- Hand knob for a small valve, turned 25 times for each opening.
- Datum: the spindle's outer end; distances run down towards the valve.
- Spindle: 11.95 mm across for 13 mm, then a 20 mm shoulder. Key 4 x 4 x 10 mm, standing 1.5 mm proud. A flat, 8 mm long and 5.3 mm from the axis, lies 90° from the key. Both are centred at 6.5 mm.
- Below: screw heads up to 14 mm from the datum, within 49.5 mm diameter; then a housing 50 mm across from 17 mm.
- A moving indicator comes up to 28 mm from the datum, outside the housing.
- Torque: 0.5 N m in use, 3 N m at worst.
- Room air; baked at 150 °C with the valve.
- 400 a year.

The hand sets the diameter. At 60 mm, 0.5 N m takes 17 N at the rim. Aluminium 6061-T6 keeps it light, bears the bake and takes a black anodised coat; it is turned from bar.

- The knob is 22 mm high. Its hub fills the spindle's 13 mm seat, so the spindle ends flush.
- Below the hub, a skirt with a 51 mm bore, 9 mm deep, covers the screw heads and the top of the housing with 0.5 mm of gap all round. It ends 6 mm above the indicator's highest point.
- The key carries the torque. At 3 N m its flank presses the keyway with about 60 MPa, well under the alloy's yield.
- An M4 set screw on the flat only keeps the knob from lifting. Its hole is opened to 4.5 mm for the first 14 mm, which leaves 10 mm of thread.
- The rim is rounded to 2.5 mm. It has a fine straight knurl for grip, which is drawn plain.

CAD program (build123d, mm):

```python
"""Knob. It stands on its skirt's lower end, z = 0; the brief's datum is its top face, z = 22."""

from build123d import *

KNOB_SEAT = 12
KEY_W = 4
KEYWAY_DEPTH = 1.8
KNOB_D = 60
KNOB_H = 22
KNOB_R = 2.5
SKIRT_D = 51
SKIRT_DEPTH = 9
GRUB = 4
GRUB_CLEAR = 4.5
GRUB_SUNK = 14
KNOB_HUB = KNOB_H - SKIRT_DEPTH
GRUB_Z = KNOB_H - KNOB_HUB / 2
UP = (Align.CENTER, Align.CENTER, Align.MIN)


def turned(*steps, bore=0, z=0):
    """A solid of (diameter, length) steps that rise from z."""
    with BuildPart(mode=Mode.PRIVATE) as part:
        with BuildSketch(Plane.XZ):
            for diameter, length in steps:
                with Locations((bore / 2, z)):
                    Rectangle((diameter - bore) / 2, length, align=Align.MIN)
                z += length
        revolve(axis=Axis.Z)
    return part.part


def rims(part, *diameters):
    return [e for e in part.edges().filter_by(GeomType.CIRCLE) if any(abs(2 * e.radius - d) < 1e-3 for d in diameters)]


with BuildPart() as knob:
    add(turned((KNOB_D, KNOB_H), bore=KNOB_SEAT))
    fillet(rims(knob, KNOB_D), KNOB_R)
    Cylinder(SKIRT_D / 2, SKIRT_DEPTH, align=UP, mode=Mode.SUBTRACT)
    Box(KNOB_SEAT / 2 + KEYWAY_DEPTH, KEY_W, KNOB_H, align=(Align.MIN, Align.CENTER, Align.MIN), mode=Mode.SUBTRACT)
    with Locations(Plane((0, KNOB_D / 2, GRUB_Z), z_dir=(0, 1, 0))):
        CounterBoreHole(GRUB / 2, GRUB_CLEAR / 2, GRUB_SUNK, KNOB_D / 2)

result = knob.part
```
